A servo needs 50,000 decks a year to carry its motor, gears and position sensor between a top cover and a middle case, both 40.5 x 20.5 mm, with seams 4.2 above and 2.5 below the motor's front face. From the outline's centre and that face, the motor (17 across, nose 4.5 x 1.5, M1.6 screws at x ±5.5) hangs at y -10 with its 3.84 pinion at 1.6 to 3.2; a potentiometer with a 4.5 collar and 3 mm shaft hangs at y 10, below a 6 x 10 x 2.5 bearing that starts at 3.1, has a fixed inner ring and takes 270 N sideways. Bushes of 3.5 x 1.8 for gear pins start at 0 (y -1) and 4.4 (y -10); a 15.36 wheel at y -1, 1.85 to 2.75 high, meets the motor pinion, a wheel bored 7 mm turns round y -10 from 3.1 up, and a 17.5 wheel turns at y 10 from 5.15 up. Four 2 mm case screws pass through the deck at x ±8, y ±18. Two 2 mm tapping screws from the top cover bite in it at x ±8.1, y 2.8, and two of 1.7 mm hold the potentiometer's ears at x ±6.6, y 10, with the ears' upper side 3.7 below the motor's face. The top cover's wall is 1.2 thick, and the middle case has a rebate of 18.3 x 16, 1.2 deep, centred on y 7.8.

So many seats at fixed centres suit one moulding, in 30 % glass-filled nylon for stiffness. The floor is 1.2 mm thick.

The outer pin must start above the motor pinion, inside a turning wheel. A hollow tower does this: it tapers from 6.6 to 6.2 mm across, and clears the 7 mm bore by about 0.28 mm a side. A window 6.8 mm wide lets the first wheel reach the pinion. Tower and window are cored from below, so the mould needs no slide.

The bearing sits on a hollow spigot with eight crush ribs, and the potentiometer's shaft passes through. At its foot, 270 N x 1.25 mm gives under 20 MPa. Braces 1.8 mm thick take that load to the side walls.

A lip round the top locates the cover. It is cut down to 0.55 mm on three sides, where the 17.5 mm wheel passes over it with 0.4 mm to spare.

CAD program (CadQuery, mm):

```python
"""Gear deck. X and Y start at the outline's centre; Z starts at the servo's base, so the motor's front face lies at z = 20."""

import math
import cadquery as cq

LENGTH, WIDTH, CORNER_R = 40.5, 20.5, 0.8
DECK_Z = 17.5
COVER_Z = 24.2
WALL, INNER_R = 1.2, 0.3  # mouldings
DRAFT, SLIGHT_DRAFT = 1, 0.6  # degrees
FIT = 0.05  # a side, between a lip and what it locates
CASE_SCREW_X, CASE_SCREW_Y = 8, 18
SCREW_CLEAR_D = 2.2
SCREW_PILOT_D = 1.6
SCREW_BOSS_R = 2.1
OUTPUT_Y, CENTRE_Y = 10, -1
MOTOR_Y = -10  # motor and outer pin
TOP_SCREW_X = 8.1
TOP_SCREW_Y = 2.8
DECK_WALL, DECK_FLOOR_Z, LIP_H, LIP_T = 2.05, 20, 1, 0.8
GUIDE_LIP_H, LIP_BEVEL = 2.4, 30  # at the motor end the lip leads the cover onto the pins
LIP_NOTCH_W, LIP_NOTCH_GAP = 8, 0.4  # where the output wheel's teeth pass over the lip
FLOOR_TOP_Z = DECK_FLOOR_Z + WALL
TOWER_R, TOWER_TOP_R, TOWER_ROOM_Z = 3.3, 3.1, 23.6  # over the motor pinion
WINDOW_W, WINDOW_L, WINDOW_FROM = 6.8, 2.5, 1.1  # in the tower, from its axis
TAPER = 0.1  # a side, on bosses and cores
SPIGOT_SHOULDER_D, SPIGOT_BORE_D = 6.8, 3.3
BRACE_T, BRACE_Z = 1.8, 22.7
WHEEL_ROOM = 0.3  # round a wheel's tips
REBATE_W = 18.3
REBATE_L = 16
REBATE_Y = 7.8
REBATE_R = 1.6
RAIL_GAP = 14.4  # between the ends of the locating rails
RAIL_END_PLAY = 0.2  # the motor places the case along the deck, and the deck's rails only square it

FIRST_WHEEL_TIP_D = 0.3 * (50 + 2 - 2 * 0.4)  # module 0.3, 50 teeth, profile shift -0.4
FIRST_WHEEL_T = 0.9
SECOND_WHEEL_T = 1.7
WHEEL_GAP, THRUST_GAP, END_PLAY = 0.35, 0.05, 0.1  # between wheels that overlap, under a gear, and over the top one
BUSH_D, BUSH_L, BUSH_PRESS, BUSH_PROUD, BUSH_BOSS_R, BUSH_LEAD_IN = 3.5, 1.8, 0.035, 0.2, 2.9, 0.2
CENTRE_BUSH_Z, OUTER_BUSH_Z = DECK_FLOOR_Z, TOWER_ROOM_Z + LIP_T
FIRST_Z = CENTRE_BUSH_Z + BUSH_L + THRUST_GAP
SECOND_Z = FIRST_Z + FIRST_WHEEL_T + WHEEL_GAP
THIRD_Z = SECOND_Z + SECOND_WHEEL_T + WHEEL_GAP
LEAD_IN = 0.3
BEARING_BORE = 6
BEARING_D = 10
BEARING_W = 2.5
LOWER_BEARING_Z = SECOND_Z
SPIGOT_TOP_Z = LOWER_BEARING_Z + BEARING_W - END_PLAY
BEARING_PRESS = 0.09
CRUSH_RIB_COUNT, CRUSH_RIB_W, CRUSH_RIB_H = 8, 0.7, 0.08
MOTOR_NOSE_D = 4.5
MOTOR_SEAT_D = 17.1  # heat-conducting paste fills the gap round the can
MOTOR_SCREW_X = 5.5
MOTOR_SCREW_CLEAR_D = 1.8
POT_H = 4.5
POT_EAR_T = 0.8
POT_COLLAR_D, POT_COLLAR_H, POT_COLLAR_PLAY = 4.5, 1.2, 0.06  # it centres the potentiometer in the deck
POT_SCREW_X = 6.6
POT_PILOT_D = 1.35
POT_BOSS_R = 1.7
POT_Z = DECK_FLOOR_Z - POT_H
POT_PILOT_Z = 21.1
CASE_SCREWS = [(i * CASE_SCREW_X, k * CASE_SCREW_Y) for k in (1, -1) for i in (-1, 1)]
TOP_SCREWS = [(i * TOP_SCREW_X, TOP_SCREW_Y) for i in (-1, 1)]
MOTOR_SCREWS = [(i * MOTOR_SCREW_X, MOTOR_Y) for i in (-1, 1)]
POT_SCREWS = [(i * POT_SCREW_X, OUTPUT_Y) for i in (-1, 1)]
CORNERS = [(i * WIDTH / 2, k * LENGTH / 2) for k in (1, -1) for i in (-1, 1)]


def level(z):
    return cq.Workplane("XY", origin=(0, 0, z))


def rounded(width, length, radius, points=((0, 0),)):
    return cq.Sketch().push(points).rect(width, length).reset().vertices().fillet(radius)


def with_lead_in(sketch, from_z, to_z, bevel=LIP_BEVEL):
    """A prism of the sketch whose outer edge is bevelled at to_z."""
    knee_z = to_z - math.copysign(2 * LEAD_IN, to_z - from_z)
    end = level(knee_z).placeSketch(sketch).extrude(to_z - knee_z, taper=bevel)
    return level(from_z).placeSketch(sketch).extrude(knee_z - from_z).union(end)


def flutes(rib_r, floor_r, from_z, height):
    """What is taken out of a bearing's seat between its crush ribs"""
    mouth_r = rib_r + math.copysign(LEAD_IN, rib_r - floor_r)
    seat = level(from_z).center(0, OUTPUT_Y)
    spokes = (
        level(from_z).center(0, OUTPUT_Y)
        .polarArray(BEARING_D / 2, 180 / CRUSH_RIB_COUNT, 360, CRUSH_RIB_COUNT)
        .rect(BEARING_BORE, CRUSH_RIB_W)
        .extrude(height)
    )
    return seat.circle(max(mouth_r, floor_r)).circle(min(mouth_r, floor_r)).extrude(height).cut(spokes)


def locating_rails(from_z, to_z, end_play=FIT):
    """Two rails that fit the rebate of the middle case, which they enter with their end at to_z."""
    outline = rounded(REBATE_W - 2 * FIT, REBATE_L - 2 * end_play, REBATE_R, [(0, REBATE_Y)])
    inside = rounded(WIDTH - 2 * DECK_WALL, REBATE_L - 2 * end_play - 2 * LIP_T, REBATE_R - LIP_T, [(0, REBATE_Y)])
    return (
        with_lead_in(outline, from_z, to_z)
        .cut(level(from_z).placeSketch(inside).extrude(to_z - from_z))
        .cut(level(from_z).center(0, REBATE_Y).rect(RAIL_GAP, LENGTH).extrude(to_z - from_z))
    )


def corner_blocks(corner_r):
    """The outline of the blocks for the case screws"""
    return rounded(WIDTH - 2 * (CASE_SCREW_X - corner_r), LENGTH - 2 * (CASE_SCREW_Y - corner_r), corner_r, CORNERS)


def bay(wall, corner_r, from_z, to_z):
    """The room inside a wall, less a block at each corner for the case screws."""
    blocks = level(from_z).placeSketch(corner_blocks(corner_r)).extrude(to_z - from_z)
    return level(from_z).rect(WIDTH - 2 * wall, LENGTH - 2 * wall).extrude(to_z - from_z).cut(blocks)


def gear_bay(from_z, to_z):
    """The room inside the deck's wall, less the blocks for the case screws and the bosses for the top screws"""
    x, y = WIDTH / 2 - DECK_WALL, LENGTH / 2 - DECK_WALL
    block_x, block_y = CASE_SCREW_X - SCREW_BOSS_R, CASE_SCREW_Y - SCREW_BOSS_R
    mid_x, mid_y = (c - SCREW_BOSS_R * math.sqrt(0.5) for c in (CASE_SCREW_X, CASE_SCREW_Y))
    boss_x = TOP_SCREW_X - SCREW_BOSS_R
    half_chord = math.sqrt(SCREW_BOSS_R**2 - (x - TOP_SCREW_X) ** 2)  # where a boss meets the wall
    boss_y0, boss_y1 = TOP_SCREW_Y - half_chord, TOP_SCREW_Y + half_chord
    return (
        level(from_z)
        .moveTo(x, -block_y)
        .lineTo(x, boss_y0)
        .threePointArc((boss_x, TOP_SCREW_Y), (x, boss_y1))
        .lineTo(x, block_y)
        .lineTo(CASE_SCREW_X, block_y)
        .threePointArc((mid_x, mid_y), (block_x, CASE_SCREW_Y))
        .lineTo(block_x, y)
        .lineTo(-block_x, y)
        .lineTo(-block_x, CASE_SCREW_Y)
        .threePointArc((-mid_x, mid_y), (-CASE_SCREW_X, block_y))
        .lineTo(-x, block_y)
        .lineTo(-x, boss_y1)
        .threePointArc((-boss_x, TOP_SCREW_Y), (-x, boss_y0))
        .lineTo(-x, -block_y)
        .lineTo(-CASE_SCREW_X, -block_y)
        .threePointArc((-mid_x, -mid_y), (-block_x, -CASE_SCREW_Y))
        .lineTo(-block_x, -y)
        .lineTo(block_x, -y)
        .lineTo(block_x, -CASE_SCREW_Y)
        .threePointArc((mid_x, -mid_y), (CASE_SCREW_X, -block_y))
        .close()
        .extrude(to_z - from_z)
    )


def bush_seat():
    """The hole for a pin bush, from its floor to its chamfered mouth"""
    r, depth = (BUSH_D - BUSH_PRESS) / 2, BUSH_L - BUSH_PROUD
    return (
        cq.Workplane("XZ")
        .polyline([(0, 0), (r, 0), (r, depth - BUSH_LEAD_IN), (r + BUSH_LEAD_IN, depth), (0, depth)])
        .close()
        .revolve(360, (0, 0, 0), (0, 1, 0))
    )


def tower_room():
    """The room for the motor's nose and pinion, with a window for the first wheel; it is cored from below"""
    height = TOWER_ROOM_Z - DECK_FLOOR_Z
    window = (
        level(DECK_FLOOR_Z)
        .center(0, MOTOR_Y + WINDOW_FROM + WINDOW_L / 2)
        .rect(WINDOW_W, WINDOW_L)
        .extrude(height, taper=DRAFT)
    )
    return level(DECK_FLOOR_Z).center(0, MOTOR_Y).circle(MOTOR_NOSE_D / 2 + FIT).extrude(height, taper=DRAFT).union(window)


def lip_prism(height):
    """The lip's outline, bevelled at its top"""
    inside = cq.Sketch().rect(WIDTH - 2 * (WALL + FIT), LENGTH - 2 * (WALL + FIT))
    blocks = corner_blocks(SCREW_BOSS_R + 2 * FIT)
    return with_lead_in(inside, COVER_Z, COVER_Z + height).cut(
        with_lead_in(blocks, COVER_Z, COVER_Z + height, -LIP_BEVEL)
    )


def deck_lip():
    """It locates the top cover. It is low under the cover's ribs, and notched on three sides under the output wheel"""
    notch = level(THIRD_Z - LIP_NOTCH_GAP).center(0, OUTPUT_Y)
    return (
        lip_prism(GUIDE_LIP_H)
        .cut(level(COVER_Z).center(0, CENTRE_Y + LENGTH / 2).rect(WIDTH, LENGTH).extrude(GUIDE_LIP_H))
        .union(lip_prism(LIP_H))
        .cut(level(COVER_Z).rect(WIDTH - 2 * DECK_WALL, LENGTH - 2 * DECK_WALL).extrude(GUIDE_LIP_H))
        .cut(notch.rect(WIDTH, LIP_NOTCH_W).extrude(LIP_H, combine=False))
        .cut(notch.rect(LIP_NOTCH_W, WIDTH).extrude(LIP_H, combine=False))
    )


spigot_r, collar_r, collar_z = (BEARING_BORE + BEARING_PRESS) / 2, (POT_COLLAR_D + POT_COLLAR_PLAY) / 2, DECK_FLOOR_Z + POT_COLLAR_H + END_PLAY
boss_top, tower_top = (z + BUSH_L - BUSH_PROUD for z in (CENTRE_BUSH_Z, OUTER_BUSH_Z))

deck = level(COVER_Z).placeSketch(rounded(WIDTH, LENGTH, CORNER_R)).extrude(DECK_Z - COVER_Z, taper=SLIGHT_DRAFT)
deck = deck.union(deck_lip())

# Gear bay above the floor, motor and potentiometer below it
deck = (
    deck.cut(gear_bay(FLOOR_TOP_Z, boss_top))
    .edges(cq.selectors.BoxSelector((-WIDTH, -LENGTH, FLOOR_TOP_Z - FIT), (WIDTH, LENGTH, FLOOR_TOP_Z + FIT), boundingbox=True))
    .fillet(INNER_R)
)
upper_bay = bay(DECK_WALL, SCREW_BOSS_R, boss_top, COVER_Z + GUIDE_LIP_H).union(
    level(boss_top).pushPoints(TOP_SCREWS).rect(SCREW_CLEAR_D, SCREW_CLEAR_D).extrude(COVER_Z + GUIDE_LIP_H - boss_top)
)
deck = deck.cut(upper_bay)
lower_bay = (
    bay(DECK_WALL, SCREW_BOSS_R, DECK_Z, DECK_FLOOR_Z)
    .union(level(DECK_Z).center(0, MOTOR_Y).circle(MOTOR_SEAT_D / 2).extrude(DECK_FLOOR_Z - DECK_Z))
    .cut(level(DECK_Z).pushPoints(TOP_SCREWS).circle(SCREW_BOSS_R).extrude(DECK_FLOOR_Z - DECK_Z))
)
deck = deck.cut(lower_bay)
deck = deck.union(locating_rails(DECK_FLOOR_Z, DECK_Z - LIP_H, RAIL_END_PLAY))
deck = deck.cut(level(DECK_Z).pushPoints(TOP_SCREWS).rect(2 * SCREW_BOSS_R, SCREW_CLEAR_D).extrude(-LIP_H))

# Ledge beside the motor, on which the centre bush and its pin stand
ledge = (
    level(DECK_FLOOR_Z).center(0, CENTRE_Y).circle(BUSH_BOSS_R).extrude(-WALL)
    .cut(level(DECK_FLOOR_Z).center(0, MOTOR_Y).circle(MOTOR_SEAT_D / 2).extrude(-WALL))
)
deck = deck.union(ledge)

# Bosses for the potentiometer
for x, y in POT_SCREWS:
    boss_h = POT_H - POT_EAR_T
    boss = cq.Solid.makeCone(POT_BOSS_R, POT_BOSS_R + TAPER, boss_h, cq.Vector(x, y, DECK_FLOOR_Z - boss_h))
    deck = deck.union(cq.Workplane(obj=boss))

# Spigot for the lower bearing, with crush ribs
spigot = (
    cq.Workplane("XZ", origin=(0, OUTPUT_Y, 0))
    .polyline([
        (0, FLOOR_TOP_Z), (SPIGOT_SHOULDER_D / 2 + TAPER, FLOOR_TOP_Z), (SPIGOT_SHOULDER_D / 2, LOWER_BEARING_Z), (spigot_r, LOWER_BEARING_Z),
        (spigot_r, SPIGOT_TOP_Z - LEAD_IN), (spigot_r - LEAD_IN, SPIGOT_TOP_Z), (0, SPIGOT_TOP_Z),
    ])
    .close()
    .revolve(360, (0, 0, 0), (0, 1, 0))
)
deck = deck.union(spigot).cut(flutes(spigot_r, spigot_r - CRUSH_RIB_H, LOWER_BEARING_Z, BEARING_W))

# Braces that carry the bearing's load to the walls, and ribs on the floor
brace_l = LENGTH / 2 - WALL - OUTPUT_Y
braces = (
    level(FLOOR_TOP_Z).center(0, OUTPUT_Y).rect(WIDTH - 2 * WALL, BRACE_T).extrude(BRACE_Z - FLOOR_TOP_Z)
    .union(level(FLOOR_TOP_Z).center(0, OUTPUT_Y + brace_l / 2).rect(WALL, brace_l).extrude(BRACE_Z - FLOOR_TOP_Z))
)
deck = deck.union(braces)
rib_h = boss_top - FLOOR_TOP_Z
ribs = (
    level(FLOOR_TOP_Z).center(0, (OUTPUT_Y + CENTRE_Y) / 2).rect(WALL, OUTPUT_Y - CENTRE_Y).extrude(rib_h)
    .union(level(FLOOR_TOP_Z).center(0, CENTRE_Y).rect(WIDTH - 2 * WALL, WALL).extrude(rib_h))
    .union(level(FLOOR_TOP_Z).center(0, CENTRE_Y).circle(BUSH_BOSS_R).extrude(rib_h))
)
for angle in (45, 135):
    ribs = ribs.union(
        level(FLOOR_TOP_Z)
        .center(0, OUTPUT_Y)
        .transformed(rotate=(0, 0, angle))
        .rect(WIDTH + 2 * DECK_WALL, LIP_T)
        .extrude(rib_h)
    )
ribs = ribs.intersect(level(FLOOR_TOP_Z).rect(WIDTH - 2 * WALL, LENGTH - 2 * WALL - 2 * DECK_WALL).extrude(rib_h))
deck = deck.union(ribs)
wheel_room = (  # room for the first wheel
    level(boss_top).center(0, OUTPUT_Y).rect(BEARING_D, BEARING_D).extrude(LOWER_BEARING_Z - boss_top)
    .intersect(level(boss_top).center(0, CENTRE_Y).circle(FIRST_WHEEL_TIP_D / 2 + WHEEL_ROOM).extrude(LOWER_BEARING_Z - boss_top))
)
deck = deck.cut(wheel_room)

# Tower over the motor pinion
tower = cq.Solid.makeCone(TOWER_R, TOWER_TOP_R, tower_top - FLOOR_TOP_Z, cq.Vector(0, MOTOR_Y, FLOOR_TOP_Z))
deck = deck.union(cq.Workplane(obj=tower)).cut(tower_room())

# Holes
deck = deck.cut(bush_seat().translate((0, CENTRE_Y, CENTRE_BUSH_Z)))
deck = deck.cut(bush_seat().translate((0, MOTOR_Y, OUTER_BUSH_Z)))
shaft_hole = (  # for the potentiometer's collar and shaft
    cq.Workplane("XZ", origin=(0, OUTPUT_Y, 0))
    .polyline([
        (0, DECK_FLOOR_Z), (collar_r + LEAD_IN, DECK_FLOOR_Z), (collar_r, DECK_FLOOR_Z + LEAD_IN), (collar_r, collar_z),
        (SPIGOT_BORE_D / 2 + TAPER, collar_z), (SPIGOT_BORE_D / 2, SPIGOT_TOP_Z), (0, SPIGOT_TOP_Z),
    ])
    .close()
    .revolve(360, (0, 0, 0), (0, 1, 0))
)
deck = deck.cut(shaft_hole)
for points, d, top_z in (
    (CASE_SCREWS, SCREW_CLEAR_D, COVER_Z),
    (TOP_SCREWS, SCREW_PILOT_D, COVER_Z),
    (MOTOR_SCREWS, MOTOR_SCREW_CLEAR_D, COVER_Z),
    (POT_SCREWS, POT_PILOT_D, POT_PILOT_Z),
):
    deck = deck.cut(level(POT_Z).pushPoints(points).circle(d / 2).extrude(top_z - POT_Z))

result = deck
```
